This innermost foot of a folding rule, kept in damp workshops, has a flat pivot joint at one end, a face-folding hinge at the other. From the pivot (back, out), the measuring edge lies at 20.4 mm; two 0.91 mm cover plates, 43 x 20.4 mm with a 12.7 mm radius bite at the inner far corner and a 1.7 mm round where the bite meets the far end, sit 2.66 mm apart on 2 mm rivets at (4.8, 15), (15.8, 3.2), (20.6, 16.7), (22.8, 7), (27.3, 3.5) and (39.7, 16.7), and a 24.5 mm disc turns between them. The hinge axis crosses at 304.8 mm, 2.34 mm above mid-thickness, with a 4.5 mm barrel, three 0.76 mm plates at 5.08, 10.3 and 15.52 mm reaching 17 mm in, and 2 mm pins 6.5 and 13.5 mm from it; a 1.5 mm locating pin projects 2.5 mm beyond the inner edge at 279.4 mm, all at mid-thickness. It reads eighths; 5,000 yearly.

Most of this leg is set by what is let into it, so I start from a plain maple slat, quarter-sawn with the grain lengthwise, and take away as little as I can. It is 4.48 mm thick, the two cover plates plus the 2.66 mm between them, so the plates can lie flush in routed rebates on a 2.66 mm tongue. The tongue is cut back to a 12.6 mm radius round the pivot, which clears the disc by 0.35 mm. The inner edge stops 0.2 mm short of the pivot line, leaving the wood room to swell.

At the hinge end, a 5.2 mm hollow clears the barrel. Three 0.85 mm saw slots, 17.5 mm deep, let the leg's end butt before a plate bottoms. The cross holes are reamed 1.98 mm together with the plates, for a light press fit. The locating pin sits in wood alone, so its hole is simply drilled 1.4 mm, 5 mm deep. Eighths are cut as 0.3 mm vees on both faces.

The part in CadQuery (millimetres):

```python
"""Near centre leg: x from the hinge end to the pivot at 304.8, y from mid-width toward the inner edge, z up from mid-thickness."""

from math import gcd, radians, tan
import cadquery as cq

INCH = 25.4
NEAR = -1
LEG_L, LEG_W, LEG_T = 12 * INCH, 20.2, 4.48  # as thick as the centre joint's three stock sheets
SEAM = 0.4  # between the inner edges of the two halves; the wood swells into it
FOLD_GAP = 0.2  # between folded faces; takes the shellac, the planing tolerance and the swelling
EDGE_BREAK = 0.2
LAYER_PITCH = LEG_T + FOLD_GAP
LEG_Y = (LEG_W + SEAM) / 2
HALF_W = LEG_W + SEAM / 2
SIXTEENTH = INCH / 16
TICK_L = {1: 4, 2: 5, 4: 7, 8: 9.5, 16: 17.5}  # by the sixteenths in the division
GAUGE_LINES = (TICK_L[2], TICK_L[4], 16.6, TICK_L[16])
TICK_DEPTH, GAUGE_DEPTH, VEE_ANGLE = 0.3, 0.15, 60
HOLLOW_D = 5.2
EYE_OFFSET = LAYER_PITCH / 2  # from a leg's middle plane to the pivot
PLATE_T = 0.76
THICK_PLATE_T = 0.91  # each of the two plates of the leg hinged to this one; they sit between this leg's three
SPACER_L = 3.55
PLATE_PITCH = SPACER_L + PLATE_T + THICK_PLATE_T
THREE_PLATES = (-PLATE_PITCH, 0, PLATE_PITCH)  # this leg's, from mid-width
SLOT_W = 0.85  # stock saw; the play takes up the scatter of the barrel's stack
SLOT_L = 17.5  # past the plates, so that the leg ends butt before a plate bottoms
PIN_X = (6.5, 13.5)
PIN_HOLE = 1.98  # H7: a light press fit in the plates, and no more than the wood springs back from
DISC_D, WING_T = 24.5, 0.91
DISC_GAP = 0.35  # round the discs
TONGUE_T = LEG_T - 2 * WING_T  # as thick as the disc between the cover plates
WING_L, ARCH_R, HORN_R = 43, 12.7, 1.7  # arch pattern
TAIL_RIVETS = [(-15.8, 3.2), (-4.8, 15)]
TONGUE_RIVETS = [(-22.8, 7), (-27.3, 3.5), (-20.6, 16.7), (-39.7, 16.7)]
WING_RIVETS = TAIL_RIVETS + TONGUE_RIVETS
WING_RIVET_D = 2
CLOSING_X = INCH
CLOSING_SEAT = 5
CLOSING_SEAT_D = 1.4


def divisions(length):
    """Place and length of each tick, in eighths."""
    return [(n * SIXTEENTH, TICK_L[gcd(n, 16)]) for n in range(2, round(length / SIXTEENTH), 2)]


def sided(points, side):
    return [(x, side * y) for x, y in points]


def centre_of(side):
    """The centre pivot, seen from a centre leg."""
    return LEG_L, -side * LEG_Y


def vee(depth, length):
    """A scribed line along +x in the face z = 0."""
    half = depth * tan(radians(VEE_ANGLE / 2))
    return (
        cq.Workplane("YZ")
        .polyline([(0, -depth), (half, 0), (-half, 0)])
        .close()
        .extrude(length)
        .val()
    )


def tick(x, length, side, edge, z):
    """A tick that runs in from the divided edge, in the upper (z > 0) or lower face."""
    plane = cq.Plane((x, side * edge, z), (0, -side, 0), (0, 0, z))
    return vee(TICK_DEPTH, length).moved(cq.Location(plane))


def gauge_line(y, z):
    """A line along the whole leg, in the upper (z > 0) or lower face."""
    plane = cq.Plane((0, y, z), (1, 0, 0), (0, 0, z))
    return vee(GAUGE_DEPTH, LEG_L).moved(cq.Location(plane))


def slat(side):
    """A leg from x = 0, centred in width and thickness, divided on both faces."""
    leg = (
        cq.Workplane("XY")
        .box(LEG_L, LEG_W, LEG_T, centered=(False, True, True))
        .edges("|X")
        .chamfer(EDGE_BREAK)
    )
    for z in (LEG_T / 2, -LEG_T / 2):
        lines = [gauge_line(side * (LEG_W / 2 - y), z) for y in GAUGE_LINES]
        ticks = [tick(x, length, side, LEG_W / 2, z) for x, length in divisions(LEG_L)]
        leg = leg.cut(cq.Workplane("XY").newObject(lines))
        leg = leg.cut(cq.Workplane("XY").newObject(ticks))
    return leg


def wing_outline(side):
    """A wing's recess, from z = 0 up, with the pivot at the origin."""
    return (
        cq.Workplane("XY")
        .moveTo(-WING_L / 2, side * HALF_W / 2)
        .rect(WING_L, HALF_W)
        .extrude(WING_T)
        .moveTo(-WING_L, 0)
        .circle(ARCH_R)
        .cutThruAll()
        .edges("|Z")
        .edges(cq.selectors.NearestToPointSelector((-WING_L, side * ARCH_R, WING_T / 2)))
        .fillet(HORN_R)
    )


side = NEAR
pivot = centre_of(side)

# What the knuckle takes out of the leg's end: hollow in the upper face, slots and pin holes
hollow = (
    cq.Workplane("XZ")
    .center(0, EYE_OFFSET)
    .circle(HOLLOW_D / 2)
    .extrude(LEG_W / 2, both=True)
)
slots = (
    cq.Workplane("XY")
    .pushPoints([(SLOT_L / 2, y) for y in THREE_PLATES])
    .box(SLOT_L, SLOT_W, LEG_T)
)
pins = (
    cq.Workplane("XZ")
    .pushPoints([(x, 0) for x in PIN_X])
    .circle(PIN_HOLE / 2)
    .extrude(LEG_W / 2, both=True)
)
leg = slat(side).cut(hollow).cut(slots).cut(pins)

wing = wing_outline(side)
for z in (TONGUE_T / 2, -LEG_T / 2):
    leg = leg.cut(wing.translate((*pivot, z)))

clearance = (
    cq.Workplane("XY", origin=(*pivot, 0))
    .circle(DISC_D / 2 + DISC_GAP)
    .extrude(LEG_T, both=True)
)
rivets = (
    cq.Workplane("XY", origin=(*pivot, 0))
    .pushPoints(sided(WING_RIVETS, side))
    .circle(WING_RIVET_D / 2)
    .extrude(LEG_T, both=True)
)
closing_seat = (
    cq.Workplane("XZ", origin=(CLOSING_X, -side * LEG_W / 2, 0))
    .circle(CLOSING_SEAT_D / 2)
    .extrude(-side * CLOSING_SEAT)
)

result = leg.cut(clearance).cut(rivets).cut(closing_seat)
```
